Hang a small diaphragm pump beside the plastic tank of a spraying drone. The pump weighs 0.4 kg, is 50 mm across and 134 mm long, and shakes at 50 Hz.

Datum: the plane of the tank's insert faces, at the height of the pump's top face.
- The pump's axis is 28.5 mm out from the plane. Its top has two M4 threads, 9 mm deep, 14 mm either side of the axis, parallel to the plane.
- The tank has two M5 inserts 22 mm above the datum, 12 mm either side of the pump's axis. They wander sideways by up to 1 mm as the tank shrinks.
- The tank's hollow is 62 mm wide at its back, with 6 mm corner rounds.
- Gusts and landings double the weight.
- Chemicals and washing.

2,000 a year.

Two flat faces at a right angle: that is one laser-cut blank with one bend. 5052-H32 bends without cracking and resists the chemicals, and at 2,000 a year there is no tool to recover.

The pump hangs under the level leg, and the other leg turns up against the tank, so all four screws can be reached with the pump in place. The bracket is 42 mm wide, inside the flat of the hollow, and reaches 52 mm out, about as far as the pump.

The static load is small: 8 N at 28.5 mm is 0.23 N m, under 6 MPa in 3 mm sheet even across the slots. The thickness is there for stiffness, which alone falls short against the shaking. With the pump screwed hard to the leg, a newton sideways at its middle, 65 mm down, bends the two legs by 0.03 mm there. With 0.4 kg, which counts as 0.55 kg because the pump also tilts, that is a swing at about 40 Hz, too near the pump's own 50 Hz. The tank's plastic wall gives as well and lowers that. But a newton along the wall twists the legs by only 0.014 mm, a swing at about 60 Hz, and the wall's give brings this one down toward 50. So the pump hangs on two soft EPDM bushes with 12 mm flanges, each no stiffer than 100 N/mm along its axis. Standing 14 mm either side, they add 0.11 mm to the 0.014 mm, and the swing along the wall drops to about 20 Hz. Toward the tank two bushes in one line only tilt, which is far softer: about 5 Hz. Up and down they are firmer, but the pump's upright shaft shakes it sideways.

A 9 mm stainless sleeve in each bush lets the screw squeeze the rubber only to 3 mm above and below the leg. A washer on top, 12 mm across and 1 mm thick, holds the pump if the rubber tears, and M4 x 16 screws reach 6 mm into the pump. The slots sit 19 mm up the bracket instead of 22, so that the pump keeps its height over the 3 mm of rubber. The tank is 5 mm behind the pump, so a 3 mm rubber buffer is glued to the pump's back, within 20 mm of its top, where it faces the tank's wall. It leaves 2 mm free and softens a knock. The bend has a 3 mm inside radius.

The tank's holes are slots, 7 x 5.5 mm and level, which give an M5 screw 1 mm each way. The pump's holes are 8 mm for the bushes, which leaves 3 mm of metal beside each. The model shows the bracket alone; bushes, sleeves, washers and buffer are bought. Outer corners have 4 mm rounds, and the piece is tumbled and anodised.

The model, in FreeCAD:

```python
"""Pump bracket. An angle: its back lies on x = 0 against the tank, and the pump hangs on rubber bushes under z = 0."""

import FreeCAD as App
import Part
from FreeCAD import Vector

M5_HOLE = 5.5
BAY_X = 152
INSERT_PROUD = 1.5
PUMP_X = 182
PUMP_SCREW = 14
PUMP_BRACKET_T, PUMP_BRACKET_W, PUMP_BRACKET_H, PUMP_BRACKET_L, PUMP_BRACKET_ROUND, PUMP_BRACKET_BOLT = 3, 42, 34, 52, 4, (12, 22)
PUMP_BRACKET_SLOT = 7
PUMP_BUSH_HOLE, PUMP_BUSH_FLANGE = 8, 3  # the bushes' holes, and the rubber between leg and pump


def outline(points):
    """A closed figure; here the angle's section, in the XZ plane."""
    corners = [Vector(x, 0, z) for x, z in points]
    return Part.Face(Part.makePolygon(corners + corners[:1]))


def slot(y, z, length, width, depth):
    """A slot along y, centred on (y, z), from x = 0 to the depth."""
    r = width / 2
    a = length / 2 - r
    edges = [
        Part.LineSegment(Vector(0, y - a, z - r), Vector(0, y + a, z - r)).toShape(),
        Part.Arc(Vector(0, y + a, z - r), Vector(0, y + a + r, z), Vector(0, y + a, z + r)).toShape(),
        Part.LineSegment(Vector(0, y + a, z + r), Vector(0, y - a, z + r)).toShape(),
        Part.Arc(Vector(0, y - a, z + r), Vector(0, y - a - r, z), Vector(0, y - a, z - r)).toShape(),
    ]
    return Part.Face(Part.Wire(edges)).extrude(Vector(depth, 0, 0))


def edges_along_y(shape, x, z):
    """The edge along y that passes through (x, z)."""
    return [e for e in shape.Edges if e.CenterOfMass.distanceToPoint(Vector(x, 0, z)) < 0.01]


PUMP_BRACKET_FOOT = PUMP_X - BAY_X - INSERT_PROUD

t = PUMP_BRACKET_T
bracket = outline([(0, 0), (PUMP_BRACKET_L, 0), (PUMP_BRACKET_L, t), (t, t), (t, PUMP_BRACKET_H), (0, PUMP_BRACKET_H)]).extrude(Vector(0, PUMP_BRACKET_W, 0))
bracket.translate(Vector(0, -PUMP_BRACKET_W / 2, 0))
bracket = bracket.makeFillet(t, edges_along_y(bracket, t, t))
bracket = bracket.makeFillet(2 * t, edges_along_y(bracket, 0, 0))

# the outer corners of both legs
corners = [
    e for e in bracket.Edges
    if abs(abs(e.CenterOfMass.y) - PUMP_BRACKET_W / 2) < 0.01
    and (e.CenterOfMass.x > PUMP_BRACKET_L - 0.01 or e.CenterOfMass.z > PUMP_BRACKET_H - 0.01)
]
bracket = bracket.makeFillet(PUMP_BRACKET_ROUND, corners)

for side in (-1, 1):
    bracket = bracket.cut(Part.makeCylinder(PUMP_BUSH_HOLE / 2, t, Vector(PUMP_BRACKET_FOOT, side * PUMP_SCREW, 0)))
    # the inserts' height is from the pump's top
    bracket = bracket.cut(slot(side * PUMP_BRACKET_BOLT[0], PUMP_BRACKET_BOLT[1] - PUMP_BUSH_FLANGE, PUMP_BRACKET_SLOT, M5_HOLE, t))

result = bracket
Part.show(result)
```
